Needed: 4,000 a year of the part that closes the top and rear of a tray box and holds the tops of its side walls at their distance.

Datum: the box's middle for width and height, its mouth for depth.
- The side walls are 1.5 mm steel, outer faces at ±215.6 mm, top edges 85.5 mm above the middle. They are straight from 5 to 257 mm behind the mouth; in front of that they bend outwards into flanges, which reach 80 mm above the middle, and behind it into mounting ears.
- The floor's upper face lies 87 mm below the middle and ends 257 mm behind the mouth.
- Tray guides inside reach 85 mm above the middle.
- The next box's space begins 88.9 mm above the middle.
- The rear must not pass 262 mm behind the mouth, where the rack's rails stand.
- Twelve trays load the walls; their tops may not spread by 0.5 mm.
- The joint to the walls is permanent. Dry room.

Top and rear can be one sheet with a single fold between them, and two more folds make lips that grip the walls from outside. The material is 1.5 mm DC01, the same as the walls, which suits spot welding. The blank is laser-cut and folded, and the finished box is powder coated.

The lips are 16 mm high over all and lap the walls by 13 mm, enough for a row of spot welds. Lying outside, they stop the wall tops from spreading even before they are welded. They run from 5 to 257 mm behind the mouth and end where the ears' bends begin.

The top's underside is 87 mm above the middle, 2 mm over the guides, and its upper face at 88.5 mm clears the next box.

The rear wall is 420 mm wide, so that it passes between the two ears' bends. It reaches down to the level of the floor, and its rear face lies in the rails' plane.

The model, in CadQuery:

```python
"""Box lid. Top and rear wall; its lips lap the box's side walls.

The origin is in the box's middle for width and height, but 84 mm in front of its mouth; y runs to the rear.
"""

import cadquery as cq

THIN = 1.5
RAIL_Y = 346
BOX_H = 177
BOX_Y = 84
BOX_FLAT = (BOX_Y + 5, RAIL_Y - 5)  # floor and lid, between the bends of front flanges and ears
LID_LIP = 16
TRAY_W = 420
SIDE_PLAY = 0.6
TRACK_T = 3.5
BOX_IN = TRAY_W / 2 + SIDE_PLAY + TRACK_T  # from the middle to a box's inner wall

front, rear = BOX_FLAT
x = BOX_IN + 2 * THIN  # outside of the lips


def block(width, y0, y1, z0, z1):
    """A block centred on x, between the given y and z."""
    return cq.Workplane("XY", origin=(0, y0, z0)).box(
        width, y1 - y0, z1 - z0, centered=(True, False, False)
    )


# top with its side lips
lip_z = BOX_H / 2 - LID_LIP
top = (
    block(2 * x, front, rear, lip_z, BOX_H / 2)
    .edges("|Y and >Z")
    .fillet(2 * THIN)
    .cut(
        block(2 * (x - THIN), front, rear, lip_z, BOX_H / 2 - THIN)
        .edges("|Y and >Z")
        .fillet(THIN)
    )
)

# top bent down into the rear wall
wall_z = THIN - BOX_H / 2
back = (
    block(TRAY_W, front, RAIL_Y, wall_z, BOX_H / 2)
    .edges("|X and >Z and >Y")
    .fillet(2 * THIN)
    .cut(
        block(TRAY_W, front, RAIL_Y - THIN, wall_z, BOX_H / 2 - THIN)
        .edges("|X and >Z and >Y")
        .fillet(THIN)
    )
)

result = top.union(back)
```
